This panel closes the rear of a robot's base and carries everything that plugs in there. Datum: the centre of the base's opening, which is 156 wide and 144 high in a flat face 200 x 191. The face has M5 threads at x ±87, y -81, 0 and 81.

It must carry:
- two connector housings, flange 43 x 93, body 34 x 64, four M4 screws at ±16, ±41.5 from their centres, with locking levers at the sides;
- a battery case, flange 66 x 78, body 57 square, two M3 screws at (-20, 34) and (20, -34) from its centre;
- inside, a 56 x 44 circuit board on M3 standoffs, 47 x 35 apart;
- two M12 water unions with 16 mm nuts;
- an M5 earth stud near the power connector;
- a cable bracket with two M5 screws 16 apart.

Plugs are pulled by hand. Dusty workshop. 200 a year.

Everything on this panel is a hole in a flat sheet, so I laser-cut it from 3 mm DC01 and zinc-plate it. At 192 x 180 it stays inside the base's face and leaves about 9 mm outside the screw lines.

The connectors go at x ±57, y 22, with the battery case between them. The case keeps the two hoods and their levers apart. The lower strip takes the rest: water unions at x -62 and -42, the cable bracket's holes next to the middle, and the board at x 44. The earth stud sits at (-54, -33), just under the power connector. All bodies and nuts stay inside the 156 x 144 opening.

The connectors get clear holes and nuts, because 3 mm of sheet holds only four turns of M4 and plugs are pulled here. The battery's M3 screws find six turns, so those two holes are tapped and the case can be fitted from outside.

The model, in CadQuery:

```python
"""Connector panel."""

import cadquery as cq


def grid(us, vs):
    return [(u, v) for u in us for v in vs]


def around(at, points):
    return [(at[0] + u, at[1] + v) for u, v in points]


CLEAR = {3: 3.4, 4: 4.5, 5: 5.5}
PANEL_SIZE = (192, 180)
PANEL_SCREWS = grid((-87, 87), (-81, 0, 81))
POWER_AT, SIGNAL_AT, BATTERY_AT, BOARD_AT, BASE_TIE_AT = (-57, 22), (57, 22), (0, 35), (44, -48), (-8, -56)  # the battery keeps the hoods and their levers apart
SOCKET_CUT, SOCKET_SCREWS = (35, 65), grid((-16, 16), (-41.5, 41.5))  # bulkhead housing size 10B
SOCKET_BOLTS = around(POWER_AT, SOCKET_SCREWS) + around(SIGNAL_AT, SOCKET_SCREWS)
EARTH_AT = (-54, -33)
BATTERY_CUT, BATTERY_SCREWS = (58, 58), [(-20, 34), (20, -34)]
BOARD_SCREWS = grid((-23.5, 23.5), (-17.5, 17.5))
UNION_AT = [(-62, -52), (-42, -52)]  # cooling water in and out
BASE_TIES = around(BASE_TIE_AT, [(-8, 0), (8, 0)])
SHEET = 3.04

sockets = (
    cq.Workplane("XY")
    .pushPoints([POWER_AT, SIGNAL_AT])
    .rect(*SOCKET_CUT)
    .extrude(SHEET)
    .edges("|Z")
    .fillet(1.5)
)
battery = (
    cq.Workplane("XY")
    .center(*BATTERY_AT)
    .rect(*BATTERY_CUT)
    .extrude(SHEET)
    .edges("|Z")
    .fillet(1.5)
)

panel = (
    cq.Workplane("XY")
    .rect(*PANEL_SIZE)
    .extrude(SHEET)
    .edges("|Z")
    .fillet(4)
    .cut(sockets)
    .cut(battery)
)

result = (
    panel.faces(">Z")
    .workplane(origin=(0, 0, SHEET))
    .pushPoints(PANEL_SCREWS + [EARTH_AT] + BASE_TIES)
    .hole(CLEAR[5])
    .pushPoints(UNION_AT)
    .hole(12.2)
    .pushPoints(SOCKET_BOLTS)
    .hole(CLEAR[4])
    .pushPoints(around(BATTERY_AT, BATTERY_SCREWS))
    .hole(3)  # tapped M3
    .pushPoints(around(BOARD_AT, BOARD_SCREWS))
    .hole(CLEAR[3])
)
```
